A laser scanner on an indoor robot needs a roof that keeps dust off and also shelters a gas sensor. Heights are from the surface on which four 8 mm pillars stand, and plan positions from the scanner's axis. The scanner is 70 mm across and its top is at 23 mm; nothing but the pillars and the gas sensor's thin lead may stand in its view below that. The pillars end at 75 mm with M3 threads, at 30 mm to each side and 44 mm behind, and at 54 mm to each side and 16 mm ahead. The sensor, a box of 60 × 44 × 24 mm weighing 60 g, hangs on the axis under the roof and must breathe room air. Yearly need: 120, white.

A round cap, open below, does both jobs: the sensor hangs inside it and air enters from underneath. I mould it in white ABS with a 3 mm wall, ample for 60 g.

The rim ends at 26 mm, 3 mm above the scanner's top, so the beam passes under it all round. The roof rests on the pillars at 75 mm, which makes the cap 52 mm high and leaves the sensor 28 mm above the scanner.

The farthest pillars reach 60 mm from the axis. An outside diameter of 146 mm clears them by more than 8 mm along the wall, and keeps their ends on the flat part of the roof, inside its rounded corner. The wall leans 1 degree for release, and the upper edge has an 8 mm radius. Four 3.4 mm holes in the roof take the screws.

CAD program (CadQuery, mm):

```python
"""Scanner hood. z = 0 is its rim, 26 above the surface on which the pillars stand; HOOD_Z and HOOD_TOP are heights above the floor."""

from math import radians, tan
import cadquery as cq

SIDES = (1, -1)

CLEAR = {3: 3.4, 4: 4.5, 5: 5.5, 6: 6.6, 8: 9.0}
WALL = 3
DRAFT = 1
LEAN = tan(radians(DRAFT))
HOOD_D, HOOD_Z, HOOD_TOP = 146, 404, 456
HOOD_LEGS = [(s * x, y) for x, y in ((30, -44), (54, 16)) for s in SIDES]


def cap_form(d, height, r, t):
    """A drafted round cap with a rounded top edge, t inside its outer form."""
    radius, top = d / 2 - t, height - t
    return (
        cq.Workplane("XZ")
        .polyline([(0, 0), (radius, 0), (radius - LEAN * top, top), (0, top)])
        .close()
        .revolve(360, (0, 0, 0), (0, 1, 0))
        .edges("%CIRCLE")
        .edges(">Z")
        .fillet(r - t)
    )


def hood_form(t):
    return cap_form(HOOD_D, HOOD_TOP - HOOD_Z, 8, t)


hood = hood_form(0).cut(hood_form(WALL))
hood = (
    hood.copyWorkplane(cq.Workplane("XY", origin=(0, 0, HOOD_TOP - HOOD_Z)))
    .pushPoints(HOOD_LEGS)
    .hole(CLEAR[3], WALL)
)

result = hood
```
